The top of an outdoor robot's hull has two openings, closed by two screwed lids that meet in the middle. Electronics lie below, so the joint must keep out driving rain from -10 to +40 °C and survive the lids being lifted for service.

The frame under the lids is 390 mm wide and 1,160 mm long. Its rim is 24 mm wide, and a crossbar runs from 126 to 174 mm behind the middle. The lids meet over the crossbar, at 150 mm, with a gap of 1 mm.

Thirty M6 screws stand 13 mm in from the frame's edges and from the line where the lids meet. Each passes a steel washer, 12 mm across and 1.6 mm thick, that lies between frame and lid and sets their distance. The threads go right through the frame into the hull, and a locking patch on each screw seals them.

Needed: 40 a year.

The washers fix the gap at 1.6 mm, so the seal's free thickness decides how hard it is squeezed. Closed-cell EPDM foam of 2.5 mm is pressed by 36%, and no over-tightened screw can crush it further.

I cut it in one piece to the outline of the frame, crossbar included. The gap between the two lids then lies over unbroken foam, where separate rings would leave a joint just where water comes in.

Each screw hole is 13 mm, which clears the 12 mm washer. That leaves 4.5 mm of foam between the hole and the opening, so water that creeps under a washer still has a band to cross, and 6.5 mm on the outside. Laser cutting needs no die, which 40 a year would not repay.

The model, in CadQuery:

```python
"""Deck gasket."""

import cadquery as cq


def grid(xs, ys):
    return [(x, y) for x in xs for y in ys]


def both(value):
    return value, -value


HULL_X = 195
BULKHEAD_Y = 580
FRAME_RIM = 24
GASKET_T = 2.5
DECK_SEAM = 150
DECK_EDGE = 13
DECK_SCREW_X, DECK_END = HULL_X - DECK_EDGE, BULKHEAD_Y - DECK_EDGE
LID_SCREWS, DECK_SCREWS = (grid(both(DECK_SCREW_X), [front + (rear - front) * k / spans for k in range(spans + 1)]) + grid(both(60), (front, rear))
                           for front, rear, spans in ((-DECK_END, DECK_SEAM - DECK_EDGE, 6), (DECK_SEAM + DECK_EDGE, DECK_END, 3)))


def frame_plate(thickness):
    """The rim round the hull's two openings."""
    x, y = HULL_X - FRAME_RIM, BULKHEAD_Y - FRAME_RIM
    plate = cq.Workplane("XY").rect(2 * HULL_X, 2 * BULKHEAD_Y).extrude(thickness)
    for a, b in ((-y, DECK_SEAM - FRAME_RIM), (DECK_SEAM + FRAME_RIM, y)):
        window = cq.Workplane("XY").center(0, (a + b) / 2).rect(2 * x, b - a).extrude(thickness).edges("|Z").fillet(8)
        plate = plate.cut(window)
    return plate


gasket = (
    frame_plate(GASKET_T)
    .faces(">Z")
    .workplane(origin=(0, 0, 0))
    .pushPoints(LID_SCREWS + DECK_SCREWS)
    .hole(13)
)

result = gasket
```
